- Sits on each end of a loose stator tooth, guides the wire round it and keeps the wire off the iron.
- Datum: the tooth's end face; x outward from the motor's axis.
- Tooth: a shoe up to 7.7 mm wide from x 17.65 to 19, 6 mm wide from x 19 to 33, then yoke to x 38, with a 2 mm hole at x 35.5. Twelve teeth stand at 30°.
- Slot films, 0.2 mm thick, stand 2 mm proud along both sides of the tooth.
- Coil: 39 turns of 0.95 mm wire. Its head builds up about 1.5 mm at x 19 and 5.1 mm at x 33.
- A ring-shaped board, 67.4 mm outside, must lie level above the coils at one end; at the other a steel plate is 9.0 mm away.
- Frame bore 76 mm round the teeth, 75 mm past one end of them; rotor 34.5 mm across.
- Potted in epoxy, winding up to 120 °C. 480,000 a year.

Hot winding, thin walls and half a million pieces a year point to injection moulding in glass-filled PPS.

A saddle covers the tooth's end. It is 2.7 mm high: the films stand beside its first 2 mm, and only above their edge does its 0.5 mm rounding begin, so the wire bends over plastic and not over a film's edge.

Two cheeks, 1 mm thick, hold the turns. The inner one is 5 mm high, since the coil reaches 4.2 there. The outer one is 8.3 mm, 0.5 above the coil, and carries the board on a land up to 0.6 mm wide. It also stays 0.7 mm clear of the steel plate. The inner cheek is 8.8 mm wide, which leaves about 0.4 mm to the line halfway to the next tooth.

A foot runs out to x 37, inside the frame's bore, with a 1.84 mm peg for the hole. The peg only locates; the winding holds the piece down.

The part in FreeCAD (millimetres):

```python
"""Tooth insulator. The liners' ends overlap its saddle and both cheeks."""

import math

import FreeCAD as App
import Part
from FreeCAD import Vector

TOOTH_W = 6
SHOE_BACK = 19
SLOT_FLOOR = 33
PEG_R, PEG_D, PEG_L = 35.5, 2, 2
LINER_T = 0.2
LINER_PROUD = 2
COIL_BEND = 0.7
SADDLE_T, CHEEK_T = LINER_PROUD + COIL_BEND, 1
INNER_CHEEK, OUTER_CHEEK = (8.8, 5), (12, 8.3)  # width, height
FOOT_W, FOOT_T, FOOT_TO = 5, 1.2, PEG_R + 1.5
CHEEKS = [(SHOE_BACK - CHEEK_T / 2, *INNER_CHEEK), (SLOT_FLOOR + CHEEK_T / 2, *OUTER_CHEEK)]


def rectangle(x, length, width, z):
    a, b = length / 2, width / 2
    return Part.makePolygon([
        Vector(x - a, -b, z),
        Vector(x + a, -b, z),
        Vector(x + a, b, z),
        Vector(x - a, b, z),
        Vector(x - a, -b, z),
    ])


x0, x1 = CHEEKS[0][0], CHEEKS[1][0]
bottom = TOOTH_W / 2
top = bottom - SADDLE_T / math.tan(math.radians(89))
profile = Part.makePolygon([
    Vector(x0, -bottom, 0),
    Vector(x0, bottom, 0),
    Vector(x0, top, SADDLE_T),
    Vector(x0, -top, SADDLE_T),
    Vector(x0, -bottom, 0),
])
saddle = Part.Face(profile).extrude(Vector(x1 - x0, 0, 0))
long_top_edges = [
    e for e in saddle.Edges
    if e.CenterOfMass.z > SADDLE_T - 0.01 and e.BoundBox.XLength > 1
]
saddle = saddle.makeFillet(COIL_BEND - LINER_T, long_top_edges)

cheeks = []
for x, width, height in CHEEKS:
    inset = 2 * height * math.tan(math.radians(0.6))
    cheeks.append(Part.makeLoft([
        rectangle(x, CHEEK_T, width, 0),
        rectangle(x, CHEEK_T - inset, width - inset, height),
    ], True, True))

foot = Part.makeBox(FOOT_TO - x1, FOOT_W, FOOT_T, Vector(x1, -FOOT_W / 2, 0))

peg = Part.makeCylinder(PEG_D / 2 - 0.08, PEG_L, Vector(PEG_R, 0, -PEG_L))  # locates only; the winding holds the insulator
peg = peg.makeChamfer(0.3, [e for e in peg.Edges if e.CenterOfMass.z < -PEG_L + 0.01])

result = saddle.multiFuse(cheeks + [foot, peg]).removeSplitter()
Part.show(result)
```
